An operator's control box hangs from a trolley that runs along the front of a machine beam. Four of these arms carry the trolley's runway.

Datum: the beam's front face, level with the runway's top; x outward, z up.
- Beam: flat upright steel web, free from z −110 to z 140.
- Runway: two steel channels, together 100 mm wide, from x 540 to 640, hanging under z 0.
- The trolley passes the two middle arms in use, and one end arm when it is slid onto the runway. It fills the space from x 505 outward, up to 20 mm under the runway's top.
- The two end arms also hold a lamp hook of 25 mm rod, welded to their side at x 505, z 95.
- Load: 1.2 kN down at x 590 on any one arm; 300 N along the runway, shared by all four.
- Indoors. Eight a year.

The trolley rules out anything beside or below the runway, so the arm reaches over it and holds it from above. A flat bracket of 12 mm S235 plate, laser-cut, does this with two welds and no bends.

- The lower edge rises from z −110 at the beam to z 0 at x 500, then runs level to x 640. That clears the trolley and gives the full 100 mm of runway to weld to.
- At the beam the arm is 250 mm deep. 1.2 kN × 590 mm = 708 N m, which is under 6 MPa there. The depth is for weld length and stiffness rather than strength.
- Along the runway each arm takes 75 N at 590 mm on its thin side: about 7 MPa.
- The outer end is still 110 mm deep, so the lamp hook finds a full face at z 95. Its top corner is rounded to 15 mm.

The model, in build123d:

```python
"""Runway arm, drawn flat: x outward from the beam, y up (the brief's z), thickness along z."""

from functools import cache
from build123d import *

ADD = Mode.ADD
RUNWAY_ARM_T = 12
RUNWAY_ARM = [(0, -110), (500, 0), (640, 0), (640, 110, 15), (0, 140)]


def outline(points):
    """A closed sketch through (x, y) or (x, y, corner radius)."""
    with BuildSketch(mode=Mode.PRIVATE) as plan:
        Polygon(*[p[:2] for p in points], align=None)
        for x, y, *radius in points:
            if radius:
                fillet(plan.vertices().sort_by_distance((x, y, 0))[0], radius[0])
    return plan.sketch


def plate(points, thickness, face=Location(), mode=ADD):
    extrude(face * outline(points), thickness, dir=Plane(face).z_dir, mode=mode)


@cache
def make_runway_arm():
    with BuildPart() as piece:
        plate(RUNWAY_ARM, RUNWAY_ARM_T)
    return piece.part


result = make_runway_arm()
```
